Chemical tank for a spraying drone: 16 litres, rinsed in place, level visible from outside. 1,000 a year.

Coordinates: right and forward of the craft's middle, and up from the ground. It drops in between two side beams, where wiring leaves it 90 either side. Fore and aft it has from -138 to 120. Above the beams it may widen to 150 either side.

It hangs on two rails along the beams. Their top faces reach from 111 to 136 out, pass through height 385 at 8 behind the middle, and fall 15.5 degrees toward the nose. Each has two lengthwise slots, 5.5 wide, for M5 screws from below, 118.5 out and 85 either way along the slope; the screws can shift 3 mm either way in them.

Ports: filler neck, 93 mm hole, top, at (-58, -55); outlet neck, 42 mm hole, floor, at (42, 62); 12 mm holes for a breather, top, at (0, -104), and a float, floor, at (-50, -80). The liquid weighs up to 373 N at peak lift.

HDPE stands up to the chemicals and is milky enough to show the level. Rotational moulding makes a closed hollow body with a cheap mould, which suits 1,000 a year.

The shape follows the frame. Below the rails a sump, at most 178 mm wide, drops between the beams to 138 mm above the ground. Above them the body widens to 270 mm, and its sloping shoulders rest on the rails, so the weight bears on plastic. Only its pull down the slope, up to 373 N x sin 15.5 = 100 N, is left to the grip of the four screws; at a friction of 0.15 that takes some 170 N of clamp on each, which an M5 gives easily. With 3 mm walls it holds about 16.5 litres to the brim.

At each rail slot a closed M5 insert with a hexagonal head is moulded into the shoulder. The wall runs unbroken over it, so no screw can leak. HDPE shrinks unevenly, and the slots take up the scatter lengthwise. Across they don't: in a tank that cools free, the 237 mm between left and right inserts can scatter by 1%, or 2.4 mm, and the slots' width leaves each screw 0.25 mm either way, 0.5 mm for the pair. So each tank is screwed, still warm from the mould, to a cooling fixture: two bars with lengthwise slots like the rails', but only 5.1 mm wide, which hold the inserts 237 mm apart within 0.1 mm. It stays there overnight, which 1,000 a year, some four a working day, allows. Once off the fixture and at 20 °C, each tank must gauge 237 mm within 0.5 mm, and one that doesn't is scrapped. That is 0.2%, which is tight for rotational moulding, so the moulder has to allow for some scrap.

Outer edges have a 12 mm radius, so the powder coats them evenly and nothing lodges there. The neck ports are routed and the small holes drilled after moulding.

The model, in CadQuery:

```python
"""Tank."""

import math
import cadquery as cq

SLOPE = 15.5
SLOPE_Y = -8
SLOPE_Z = 385
TANK_SCREW = 85
TANK_SCREW_X = 118.5  # a cooling fixture holds the inserts to this, as the rails' slots give way only lengthwise
TANK_Y, TANK_Z, TANK_HALF, SUMP_HALF, TANK_WAIST, TANK_WALL, TANK_R = (-135, 118), (138, 497), 135, 89, 440, 3, 12
FILLER = (-58, -55)
FILLER_D = 95
OUTLET = (42, 62)
OUTLET_D = 44
BREATHER = (0, -104)
FLOAT = (-50, -80)
INSERT_D = 8
INSERT_NECK = 4
INSERT_FLATS = 10
INSERT_H = 10
HEXAGON_D = INSERT_FLATS / math.cos(math.radians(30))  # over the corners

slope = math.radians(SLOPE)
RAMP = cq.Plane(  # on the side beams' top edge, x downhill
    origin=(0, SLOPE_Y, SLOPE_Z),
    xDir=(0, math.cos(slope), -math.sin(slope)),
    normal=(0, math.sin(slope), math.cos(slope)),
)


def prism(plane, corners, wall):
    """A long bar along the plane's normal, its sides moved in by wall."""
    profile = cq.Workplane(plane).workplane(offset=-200).polyline(corners).close()
    if wall:
        profile = profile.offset2D(-wall)
    return profile.extrude(400)


def tank_body(wall):
    (rear, front), (low, high) = TANK_Y, TANK_Z
    across = [
        (TANK_HALF - 8, low), (TANK_HALF, TANK_WAIST), (TANK_HALF - 13, high),
        (13 - TANK_HALF, high), (-TANK_HALF, TANK_WAIST), (8 - TANK_HALF, low),
    ]
    along = [
        (front - 6, low), (front, TANK_WAIST), (front - 6, high),
        (rear + 6, high), (rear, TANK_WAIST), (rear + 6, low),
    ]
    body = prism("XZ", across, wall).intersect(prism("YZ", along, wall))

    # room for the side beams, below the ramp and beside the sump
    def sump(z):
        return SUMP_HALF - wall + (z - 410) * math.tan(math.radians(1.1))

    above = cq.Workplane(RAMP).workplane(offset=wall).rect(1000, 1000).extrude(300)
    notch = prism("XZ", [(sump(100), 100), (200, 100), (200, 550), (sump(550), 550)], 0).cut(above)
    body = body.cut(notch).cut(notch.mirror("YZ"))

    body = body.edges().filter(
        lambda e: 80 < abs(e.Center().x) < 95 and e.Center().z > 350 and e.Length() > 200
    ).fillet(6 + wall)
    return body.edges().filter(
        lambda e: not (80 < abs(e.Center().x) < 100 and 350 < e.Center().z < 430 and e.Length() > 200)
    ).fillet(TANK_R - wall)


def seats(offset=0):
    return cq.Workplane(RAMP).workplane(offset=offset).rarray(2 * TANK_SCREW, 2 * TANK_SCREW_X, 2, 2)


# the wall runs unbroken over each insert
head = cq.Workplane("XY").polygon(6, HEXAGON_D).extrude(INSERT_H)
skin = head.faces("<Z").shell(TANK_WALL).union(head)
skins = seats().eachpoint(lambda at: skin.val().moved(at), useLocalCoordinates=True)

tank = tank_body(0).cut(tank_body(TANK_WALL).cut(skins))

# Its hexagon head keeps it from turning and from pulling out.
tank = tank.cut(seats().circle(INSERT_D / 2).extrude(INSERT_NECK))
tank = tank.cut(seats(INSERT_NECK).polygon(6, HEXAGON_D).extrude(INSERT_H - INSERT_NECK))

# filler and breather in the top, outlet and float in the bottom
top = (
    cq.Workplane("XY", origin=(0, 0, TANK_Z[1]))
    .moveTo(*FILLER).circle((FILLER_D - 2) / 2)
    .moveTo(*BREATHER).circle(12 / 2)
    .extrude(-(TANK_WALL + 1))
)
bottom = (
    cq.Workplane("XY", origin=(0, 0, TANK_Z[0]))
    .moveTo(*OUTLET).circle((OUTLET_D - 2) / 2)
    .moveTo(*FLOAT).circle(12 / 2)
    .extrude(TANK_WALL + 1)
)

result = tank.cut(top).cut(bottom)
```
